At the outer end of a crop sprayer's boom tube is a threaded stub. This part closes it, and comes off when the crew flushes the tube.

- Stub: PVC, 24 mm thread with 2 mm pitch, 14 mm long. Behind it are 4 mm of relief and then a 29 mm flange.
- A flat rubber ring lies on the stub's end: 24.4 mm outside, 2 mm thick, to be squeezed by 0.3 mm.
- Pressure: 3 bar.
- Opened and closed by hand, in wet gloves, without a tool.
- Stands water-based crop sprays and sun.
- 40 a year.

3 bar on a 24 mm circle pushes with only 136 N, so grip and chemical resistance matter more than strength. I turn the cap from PVC bar, like the stub, so the two threads wear alike and neither corrodes.

Its outside is 42 mm, far more than the thread needs, to give a gloved hand some leverage. Ten flutes, 1.5 mm deep, are milled into the rim for grip.

The skirt is 18 mm deep and covers the whole thread. With the ring squeezed it still stops 1.7 mm short of the stub's flange, so the cap always seats on rubber. A 24.6 mm recess, 4 mm deep, keeps the ring centred at the bottom of the thread. The end wall is 6 mm thick; at 3 bar it bends with about 1.5 MPa.

CAD program (CadQuery, mm):

```python
"""Boom cap."""

import cadquery as cq

edge = 0.4  # lead-in chamfer

# Half section (radius, z), turned about Z
profile = [
    (0, 0),
    (24.6 / 2, 0),
    (24.6 / 2, -4),
    (24 / 2, -4),
    (24 / 2, -18 + edge),
    (24 / 2 + edge, -18),
    (42 / 2 - edge, -18),
    (42 / 2, -18 + edge),
    (42 / 2, 2),
    (36 / 2, 6),
    (0, 6),
]
cap = cq.Workplane("XZ").polyline(profile).close().revolve(360, (0, 0), (0, 1))

# Grip scallops around the rim
scallops = (
    cq.Workplane("XY", origin=(0, 0, -13))
    .polarArray(47 / 2, 0, 360, 10)
    .circle(8 / 2)
    .extrude(6 + 13)
)

result = cap.cut(scallops)
```
